The rear of a machine column needs a removable cover against dust. Heights count from the lower edge of the side covers, depths from their rear edges. The side covers' inner faces are 1,196 mm apart, and their rear edges run from 103 to 2,690 mm high; the front cover's roof, 2,793 mm high, ends 132 mm ahead of them and is folded down there to 2,690 mm. Inside, two upright angles offer M6 threads 566 mm either side of the middle, at heights of 118.5, 2,120.5 and 2,542.5 mm. A 50 mm energy chain hangs 110 mm ahead of the rear edges, between 155 and 1,125 mm high, and bows as the column moves. A cabinet wall stands 128 mm behind. The column is weighed, so the cover must not touch that wall. One per machine, 20 a year.

I want one sheet that closes the back and the rest of the roof, and leaves the chain room to bow. It is 2 mm DC01, 1,194 mm wide, laser-cut, bent and powder-coated. All bends run straight across the width. A sheet of 1,196 mm would be exactly as wide as the space between the side covers, and with its coat and the usual tolerances it would jam there. The 1,194 mm give 1 mm of play on each side.

A flat back would leave only about 83 mm between chain and sheet. From 143 mm upward the cover therefore bulges out by 102 mm, which still keeps 26 mm to the cabinet. The bulge closes again at 45 degrees between 1,933 and 2,035 mm, so dust slides off. Its folds also stiffen a large sheet that would otherwise drum. Two end plates, which are separate parts, close the bulge's ends. They are welded to the ends of the sheet, so I ask their designer to set them 1,194 mm apart, each 1 mm further in than the side cover's inner face.

All six screws lie in the flat strips below and above the bulge, where the sheet touches the angles. Their 7 mm holes give M6 screws some play. At the top the sheet turns forward by 131 mm and meets the lower edge of the front roof's fold with a 1 mm gap. The cover weighs about 54 kg and is fitted with a hoist.

CAD program (OpenSCAD, mm):

```openscad
// Rear cover.

$fn = 96;
eps = 0.01;

BOTH = [1, -1];

SKIN = 2;  // covers and cabinets
BEND_R = 2.5;
BOGIE_Z0 = 150;
CELL_H = 55;
BEARER_T = 25;
CELL_FOOT_T = 12;
BEAM = [120, 120, 10];
CELL_Z = BOGIE_Z0 + BEARER_T;
BEAM_Z = CELL_Z + CELL_H + CELL_FOOT_T + BEAM[1] / 2;
CROSS_GUIDE_HIGH = 60;
CROSS_PAD_T = 19.5;
SEAT_DEPTH = 4;
CROSS_RAIL_Z = BEAM_Z + BEAM[1] / 2 + CROSS_PAD_T;
TABLE_T = 50;
TABLE_Z = CROSS_RAIL_Z + CROSS_GUIDE_HIGH - SEAT_DEPTH;
FOOT_Z = TABLE_Z + TABLE_T;
PALE_HALF = 600;
SIDE_PLAY = 1;  // between the sheet and each side cover, for coat and tolerances
ORANGE_Y = 1705;
ORANGE_L = 813;
PALE_Y = 1800;
PALE_L = 850;
PALE_Z = 435;
PALE_H = 2690;
PALE_STEP_H = 103;
// depth; foot and top above the side covers' lower edge
BULGE = 102;
BULGE_Z0 = 143;
BULGE_Z1 = 2035;
CAGE_T = 8;
ANGLE_GAUGE = 30;
UPRIGHT_L = 2540;
UPRIGHT_Z = FOOT_Z + CAGE_T + UPRIGHT_L / 2;
SCREW_ROWS = [-1212, 790, 1212];

function unit(v) = v / norm(v);

// The arc that rounds corner p on the way from a to b.
function arc(a, p, b, r) =
    let (
        u = unit(a - p),
        v = unit(b - p),
        half = acos(u * v) / 2,
        c = p + unit(u + v) * r / sin(half),
        s = p + u * r / tan(half) - c,
        start = atan2(s[1], s[0]),
        sweep = (180 - 2 * half) * sign(cross(-u, v)),
        steps = ceil($fn * abs(sweep) / 360)
    )
    [for (k = [0:steps]) let (w = start + sweep * k / steps) c + r * [cos(w), sin(w)]];

// An open line with its inner corners rounded.
function rounded(points, radii) =
    let (last = len(points) - 1)
    [for (i = [0:last])
        each (i == 0 || i == last
            ? [points[i]]
            : arc(points[i - 1], points[i], points[i + 1], radii[i]))];

// The section of a bent sheet: one face runs through the points, the metal lies to its left.
module folded(points, t = SKIN, r = BEND_R) {
    last = len(points) - 1;
    left = [for (i = [0:last - 1])
        let (d = unit(points[i + 1] - points[i])) [-d[1], d[0]]];
    before = [for (i = [0:last]) left[max(i - 1, 0)]];
    after = [for (i = [0:last]) left[min(i, last - 1)]];
    turn = [for (i = [0:last]) cross(before[i], after[i])];

    face = rounded(points, [for (k = turn) k > 0 ? r + t : r]);
    back = rounded(
        [for (i = [0:last])
            points[i] + (before[i] + after[i]) * t / (1 + before[i] * after[i])],
        [for (k = turn) k > 0 ? r : r + t]);

    polygon(concat(face, [for (i = [len(back) - 1:-1:0]) back[i]]));
}

ROOF_Y = ORANGE_Y + ORANGE_L - PALE_Y;
BULGE_LINE = [[0, BULGE_Z0], [BULGE, BULGE_Z0], [BULGE, BULGE_Z1 - BULGE], [0, BULGE_Z1]];
REAR_SCREWS = [for (side = BOTH, z = SCREW_ROWS)
    [side * (PALE_HALF - 2 * SKIN - ANGLE_GAUGE), UPRIGHT_Z + z - PALE_Z]];

difference() {
    rotate([90, 0, 90])
        linear_extrude(height = 2 * (PALE_HALF - SKIN - SIDE_PLAY), center = true)
            folded(concat(
                [[0, PALE_STEP_H]],
                BULGE_LINE,
                [[0, PALE_H], [ROOF_Y + 1 - PALE_L, PALE_H]]));

    for (p = REAR_SCREWS)
        translate([p[0], eps, p[1]])
            rotate([90, 0, 0])
                cylinder(d = 7, h = SKIN + 2 * eps);
}
```
